Rubber lugs on the inside of a robot's track must stay in line as they pass round a toothed wheel, and one of these parts on each face of the wheel does that. The wheel's toothed core is 24 mm wide, with a 106 mm boss on each side and sixteen M5 through screws on a 134 mm circle; measured from the axis, the belt's inner face runs at 90 mm and the lugs, 20 mm wide, reach in to 73 mm, with their tips tapered up to 78 mm. Turning on the spot pushes a track sideways with about 200 N, mud gets in everywhere, and the need is 400 a year.

The ring has to overlap the lugs but stay off the belt. At 160 mm across it reaches 7 mm up each lug: 5 mm of taper, which steers the lug in, and 2 mm of full flank. A 10 mm gap to the belt lets mud out.

If one lug takes the whole 200 N at the rim, it acts 13 mm outside the screw circle. Over one screw's share of the ring, 26 mm less its 5.5 mm hole, a 6 mm plate sees 200 x 13 / (20.5 x 6² / 6) = 21 MPa, so 5052 aluminium is ample and keeps the turning mass low.

The 106.8 mm bore drops over the boss and centres the ring. Outline, bore and the sixteen 5.5 mm holes are cut by laser in one run. The holes must line up through the wheel and a second ring; the laser places them to about 0.1 mm, and each leaves its M5 screw 0.5 mm of play, so drilling 6400 holes a year in a jig would gain nothing. Powder coating protects it.

CAD program (build123d, mm):

```python
"""Guide ring."""

import math
from build123d import *

ON_BASE = (Align.CENTER, Align.CENTER, Align.MIN)
CLEAR = {3: 3.4, 4: 4.5, 5: 5.5, 6: 6.6, 8: 9}  # ISO 273 medium
TEETH = 16
RING_T = 6
BOSS_D = 106
RING_D, RING_BORE, RIM_PCD = 160, BOSS_D + 0.8, 134


def polar(r, angle):
    return r * math.cos(math.radians(angle)), r * math.sin(math.radians(angle))


def circle_of(pcd, count, start=0):
    return [polar(pcd / 2, start + 360 * k / count) for k in range(count)]


RIM_HOLES = circle_of(RIM_PCD, TEETH)


def ring(outside, bore, length, lead_in=0):
    with BuildPart() as tube:
        Cylinder(outside / 2, length, align=ON_BASE)
        Hole(bore / 2)
        if lead_in:
            chamfer(tube.edges().filter_by(GeomType.CIRCLE).group_by(SortBy.RADIUS)[0], lead_in)
    return tube.part


with BuildPart() as guide:
    add(ring(RING_D, RING_BORE, RING_T))
    with Locations(*RIM_HOLES):
        Hole(CLEAR[5] / 2)

result = guide.part
```
